This piece backs a small motor on a toy car's floor. Below the floor it also stops the battery from sliding rearward and takes the screw of the battery lid.

Datum is the motor's axis, which lies across the car. The can is 24.4 mm in diameter and slides in along its axis; another piece holds its face. The floor's top is 17.1 mm below the axis and the floor is 2 mm thick. It has two slots, 4.25 mm wide: one 10.25 mm long centred 9 mm ahead of the axis, one 8.25 mm long centred 9 mm behind.

The battery's rear face is 14.5 mm ahead, from 21.6 to 39.1 mm below. The lid is 2 mm thick with its top 39.1 mm below, and has an M2.5 x 8 screw 9 mm ahead of the axis. The nut is 5 mm across flats and 2 mm high. A 4 mm axle turns 25.1 mm straight below.

The battery weighs 48 g and knocks against the piece when the car is hit. 2,000 a year.

All three jobs lie in one plane across the motor's axis, so one laser-cut plate does them. I use 4 mm plywood, which fits the slots and gives the nut some width to sit in.

The bore is 24.65 mm: the can slides in freely and is backed, not clamped. About 4 mm of wood surrounds it, open over 80 degrees at the top.

Behind the axis an 8 mm tenon goes through the floor. Ahead of it a 10 mm leg runs on down to the lid. Its front face stops the battery with 0.5 mm to spare, and its rear face clears the axle by 2 mm.

Wood this thin would not hold a screw thread through many battery changes. The leg's end therefore has a slot for the screw and, 3 mm up, a cross-slot for the nut, with about 2.4 mm of wood at each side. The screw reaches 6 mm into the leg, right through the nut. The cross-slot is open at both faces of the plate and 0.25 mm higher than the nut, so a loose nut would slide out at the first battery change: a drop of hot-melt glue at its side, clear of the thread, holds it. The nut is glued in the middle of the plate's thickness, where the screw meets it.

The part in build123d (millimetres):

```python
"""Motor cradle. A C-shaped saddle that backs the motor can; its origin is the motor's axis. Its front leg stops the battery and holds the lid's nut."""

from math import cos, radians, sin
from build123d import *

PLY = 2
THICK_PLY = 4
PLAY = 0.25  # in the motor's bore and the slots for screw and nut, for the beam's scatter
TAB_LEAD = 0.4  # chamfer on the corners of every tab
WHEEL_D = 50
AXLE_Z = WHEEL_D / 2
FLOOR_TOP = 33
FLOOR_UNDER = FLOOR_TOP - PLY
MODULE, PINION_TEETH, GEAR_TEETH = 1, 9, 41
MESH_SPREAD = 0.1  # added to the centres, since the car's weight lifts the axle in its holes
MOTOR_Z = AXLE_Z + MODULE * (PINION_TEETH + GEAR_TEETH) / 2 + MESH_SPREAD
MOTOR_D = 24.4
MOTOR_HEIGHT = MOTOR_Z - FLOOR_TOP
CRADLE_D = 33
CRADLE_MOUTH = 40
CRADLE_TENON, CRADLE_LEG, CRADLE_TENON_AT = 8, 10, 9  # behind and before the shaft; the front one goes on down as the battery's rear stop
BATTERY_D = 17.5
LEAD_GAP = 2.5
BATTERY_Z = FLOOR_UNDER - LEAD_GAP - BATTERY_D / 2
LID_TOP = BATTERY_Z - BATTERY_D / 2
LID_SCREW = 2.5
LID_SCREW_L = 8
LID_NUT = (5, 2)  # held by a drop of hot-melt glue at its side, since its slot is open at both faces
LID_NUT_ABOVE = 3


def outline(points):
    """A face through points (x, y), rounded where a point has a radius as its third value."""
    if sum(a[0] * b[1] - a[1] * b[0] for a, b in zip(points, points[1:] + points[:1])) < 0:
        points = points[::-1]  # anticlockwise, so that the face looks up
    with BuildSketch(mode=Mode.PRIVATE) as face:
        with BuildLine():
            Polyline(*[p[:2] for p in points], close=True)
        make_face()
        for x, y, radius in (p for p in points if len(p) == 3):
            fillet(face.vertices().sort_by_distance((x, y, 0))[0], radius)
    return face.sketch


def tab(length):
    """The corners (along, out) of a tab that goes through one sheet."""
    return [(-length / 2, 0), (-length / 2, PLY - TAB_LEAD), (TAB_LEAD - length / 2, PLY), (length / 2 - TAB_LEAD, PLY), (length / 2, PLY - TAB_LEAD), (length / 2, 0)]


def polar(radius, angle):
    return radius * cos(radians(angle)), radius * sin(radians(angle))


foot, (front, back) = LID_TOP - MOTOR_Z, (-CRADLE_TENON_AT + side * CRADLE_LEG / 2 for side in (-1, 1))
leg = outline([(front, -MOTOR_HEIGHT), (front, foot + 2), (front + 1, foot), (back - TAB_LEAD, foot), (back, foot + TAB_LEAD), (back, -MOTOR_HEIGHT)])
tenon = outline(tab(CRADLE_TENON))
with BuildPart() as cradle:
    with BuildSketch():
        Circle(CRADLE_D / 2)
        Rectangle(CRADLE_D, MOTOR_HEIGHT, align=(Align.CENTER, Align.MAX))
        with Locations((CRADLE_TENON_AT, -MOTOR_HEIGHT)):
            add(tenon, rotation=180)
        add(leg)
        with Locations((-CRADLE_TENON_AT, foot)):
            Rectangle(LID_SCREW + PLAY, LID_SCREW_L - PLY + 1, align=(Align.CENTER, Align.MIN), mode=Mode.SUBTRACT)
            with Locations((0, LID_NUT_ABOVE)):
                Rectangle(LID_NUT[0] + PLAY, LID_NUT[1] + PLAY, align=(Align.CENTER, Align.MIN), mode=Mode.SUBTRACT)
        Circle((MOTOR_D + PLAY) / 2, mode=Mode.SUBTRACT)
        add(outline([(0, 0), polar(CRADLE_D, 90 - CRADLE_MOUTH), polar(CRADLE_D, 90 + CRADLE_MOUTH)]), mode=Mode.SUBTRACT)
    extrude(amount=THICK_PLY)

result = cradle.part
```
